A clamped row has eight places but only seven cells. This part fills the last place and carries the string's power connections. Datum, in mm: centre of the place's base, x towards the row's end plate, y to the rear.
- Place: 50 along x, 160 along y. The neighbouring cell is 115 high, and foam presses its whole face with 0.15 MPa. Swollen cells push with 9 kN.
- M6 joints seated at z = 97: a fuse at (9.5, 68.5) and (9.5, 27.5), the minus bar at (−8.5, −48.5). They carry 100 A, are tightened to 5 N m and must not loosen.
- The minus bar is 30 wide and arrives over the neighbouring cell.
- A lead 10.1 thick runs along y with its axis at z = 103. It is tied down at (9.5, −69) with a tie 4.8 wide.
- The end plate is earthed; the string reaches 55 V. Flame-retardant.
- 4,000 a year.

The block has to insulate, bear the row's clamp force and hold three joints, so I mould it in PBT-GF30 V0. Eighteen pockets, open towards the end plate, core it out. Their 1.8 mm ribs run along the force. At the open face about 2,250 mm² remain, so swollen cells give 9,000 / 2,250 = 4.0 MPa on average. They push at mid-height of the cell, 57.5 mm, which is 15.5 above the middle of the block, so its upper edge bears about 7 MPa. PBT-GF30 breaks at about 120 MPa.

The deck is at 84 mm, which leaves height for the bosses and joints. Above it a wall about 2.5 mm thick continues to 114 mm to back the upper part of the cell. Three gussets, 24 mm long, brace this wall over the ribs between the pockets. A fourth, at the minus bar, would stand in the bar's way.

These three alone would leave the wall too weak. From y = −17 to −76 nothing would brace its 30 mm of height. The foam's 0.15 MPa would bend its foot with 0.15 × 30² / 2 / (2.8² / 6) = 52 MPa, and swollen cells, at 9,000 / (160 × 115) = 0.49 MPa, with about 170 MPa. That is more than PBT-GF30 bears, and the wall would leave the top of the cell without backing. So there are three more gussets: at y = −30 and −67, on either side of the bar, and at y = 67, where the wall's other end would overhang. Each stands over a 1.8 mm rib of its own in the top row of pockets. They are only 18 mm long, to clear the lug on the minus bar and the bar that comes to the fuse. The widest panel is 34.5 mm and bends with 0.49 × 34.5² / 12 / (2.3² / 6) = 55 MPa under swollen cells. PC-ABS, which is easier to mould, yields at about 55 MPa and creeps well below that, hence the PBT-GF30.

The bosses are 15 mm in diameter and end at 95.5 mm. Flanged brass inserts, melted in, bring the seats to 97 mm. Bars, fuse and lugs are clamped on metal, so no plastic can creep out of the joint.

A small arch supports the lead from below, with a 6 mm opening for the tie.

The part in CadQuery (millimetres):

```python
"""Filler block. It takes the row's last place and the clamping force, and carries the fuse, the minus bolt and the red lead's tie."""

from math import radians, tan
import cadquery as cq

ROOT_R = 0.8
EDGE_R = 0.5
FUSE_HOLES = 41
CELL_T = 50
CELL_W = 160
CELL_H = 115
CELL_POLES = 97
PLACES = 8
CELL_GAP = 1
CELL_PITCH = CELL_T + CELL_GAP
CELL_X = [(k - (PLACES - 1) / 2) * CELL_PITCH for k in range(PLACES)]
ROW_Y = (138, 303)
FILLER_DECK, FILLER_SEAT, FILLER_WALL, FILLER_RIB, FILLER_BOSS, FILLER_GUSSET = 84, 97, 2.5, 1.8, 15, 24
SHORT_GUSSET, SHORT_GUSSETS_Y = 18, (-67, -30, 67)  # on either side of the minus bar, and near the wall's rear end; they clear the minus lug and the fuse's bar
FUSE_X, FUSE_Y = 188, 186  # the fuse's middle; like CELL_X, ROW_Y, MINUS_AT and ARCH_Y, a place in the whole battery
MINUS_AT = (170, ROW_Y[0] - CELL_POLES / 2)
LUG_AXIS = 6
LEAD_D = 10.1
ARCH_Y, ARCH_W, ARCH_L, ARCH_GAP, ARCH_SPLAY = 69, 12, 12.5, 6, 3  # the red lead is tied to an arch on the filler block, 4 clear of the minus bar
ARCH_AT, ARCH_TOP = (FUSE_X - CELL_X[-1], ARCH_Y - ROW_Y[0]), FILLER_SEAT + LUG_AXIS - LEAD_D / 2
FILLER_BOLTS = [(FUSE_X, FUSE_Y + FUSE_HOLES / 2), (FUSE_X, FUSE_Y - FUSE_HOLES / 2), MINUS_AT]
FILLER_BOSSES = [(x - CELL_X[-1], y - ROW_Y[0]) for x, y in FILLER_BOLTS]
INSERT_D = 8.5
INSERT_FLANGE_T = 1.5
INSERT_TAPER = 1


def arch_opening():
    """The way for the red lead's tie, from the filler block's open side through the arch."""
    (x, y), top, foot = ARCH_AT, ARCH_TOP - FILLER_WALL, FILLER_DECK - 1
    half_top = ARCH_GAP / 2
    half_foot = half_top + (top - foot) * tan(radians(ARCH_SPLAY))
    side = (
        cq.Sketch()
        .polygon([(foot, -half_foot), (top, -half_top), (top, half_top), (foot, half_foot), (foot, -half_foot)])
        .vertices(">X")
        .fillet(1.5)
    )
    return (
        cq.Workplane("ZY", origin=(CELL_T / 2, y, 0))
        .placeSketch(side)
        .extrude(CELL_T / 2 - (x - ARCH_W), taper=0.5)
    )


x0, x1, y = -CELL_T / 2, CELL_T / 2, CELL_W / 2
cols, rows = 5, 3
step_y, step_z = (CELL_W - 2 * FILLER_WALL + FILLER_RIB) / cols, (FILLER_DECK - 2 * FILLER_WALL + FILLER_RIB) / rows

filler = (
    cq.Workplane("YZ", origin=(x0, 0, FILLER_DECK / 2))
    .placeSketch(cq.Sketch().rect(CELL_W, FILLER_DECK).vertices().fillet(3))
    .extrude(CELL_T, taper=0.5)
)

# A wall backs the upper part of the next cell; its long gussets stand over the ribs, but for the one under the minus bar.
# Swollen cells bend it with 55 MPa between the short gussets, so the block is moulded in PBT-GF30.
wall_h = CELL_H - FILLER_DECK
wall = (
    cq.Workplane(origin=(x0, 0, FILLER_DECK - 1))
    .rect(2 * (FILLER_WALL + 0.3), 2 * (y - 4))
    .extrude(wall_h, taper=1)
    .intersect(cq.Workplane(origin=(x0, 0, 0)).box(CELL_T, CELL_W, CELL_H, centered=(False, True, False)))
)
ribs_y = [(i - cols / 2) * step_y for i in range(cols + 1)]  # the first and last lie in the side walls
for length, places in ((FILLER_GUSSET, ribs_y[2:-1]), (SHORT_GUSSET, SHORT_GUSSETS_Y)):
    gusset_plan = (
        cq.Sketch()
        .push([(x0 + length / 2, at) for at in places])
        .rect(length, FILLER_WALL)
        .reset()
        .vertices()
        .fillet(1)
    )
    slope = [(x0, CELL_H - 1), (x0 + length, FILLER_DECK + FILLER_WALL), (x0 + length, CELL_H - 1)]
    gussets = (
        cq.Workplane(origin=(0, 0, FILLER_DECK - 1))
        .placeSketch(gusset_plan)
        .extrude(wall_h, taper=0.5)
        .cut(cq.Workplane("XZ").polyline(slope).close().extrude(y, both=True))
    )
    wall = wall.union(gussets)
filler = filler.union(wall)

# In the top row each short gusset has a rib of its own below it
for k in range(rows):
    row_ribs = sorted([*ribs_y, *SHORT_GUSSETS_Y]) if k == rows - 1 else ribs_y
    for a, b in zip(row_ribs, row_ribs[1:]):
        pocket = (
            cq.Workplane("ZY", origin=(x1, (a + b) / 2, FILLER_DECK / 2 + (k - (rows - 1) / 2) * step_z))
            .placeSketch(cq.Sketch().rect(step_z - FILLER_RIB, b - a - FILLER_RIB).vertices().fillet(1.5))
            .extrude(CELL_T - FILLER_WALL, taper=0.5)
            .faces("<X")
            .edges()
            .fillet(ROOT_R)
        )
        filler = filler.cut(pocket)

boss_top = FILLER_SEAT - INSERT_FLANGE_T
bosses = (
    cq.Workplane(origin=(0, 0, FILLER_DECK - 1))
    .pushPoints(FILLER_BOSSES)
    .circle(FILLER_BOSS / 2)
    .extrude(boss_top - (FILLER_DECK - 1), taper=1)
)
inserts = (
    cq.Workplane("YX", origin=(0, 0, boss_top))
    .pushPoints([(by, bx) for bx, by in FILLER_BOSSES])
    .circle(INSERT_D / 2)
    .extrude(boss_top - FILLER_DECK, taper=INSERT_TAPER)
)
filler = filler.union(bosses).cut(inserts)

arch = (
    cq.Workplane(origin=(*ARCH_AT, FILLER_DECK - 0.7))
    .placeSketch(cq.Sketch().rect(ARCH_W, ARCH_L).vertices().fillet(1.5))
    .extrude(ARCH_TOP - (FILLER_DECK - 0.7), taper=ARCH_SPLAY)
    .faces(">Z")
    .edges()
    .fillet(EDGE_R)
    .cut(arch_opening())
)
filler = filler.union(arch)

# The roots on the deck and the floors of the insert holes, inside the block's outer edges
roots = cq.selectors.BoxSelector((x0 + 0.5, 3.5 - y, FILLER_DECK - 1), (x1 - 0.5, y - 3.5, FILLER_DECK + 0.1))
filler = filler.edges(roots).fillet(ROOT_R)

result = filler
```
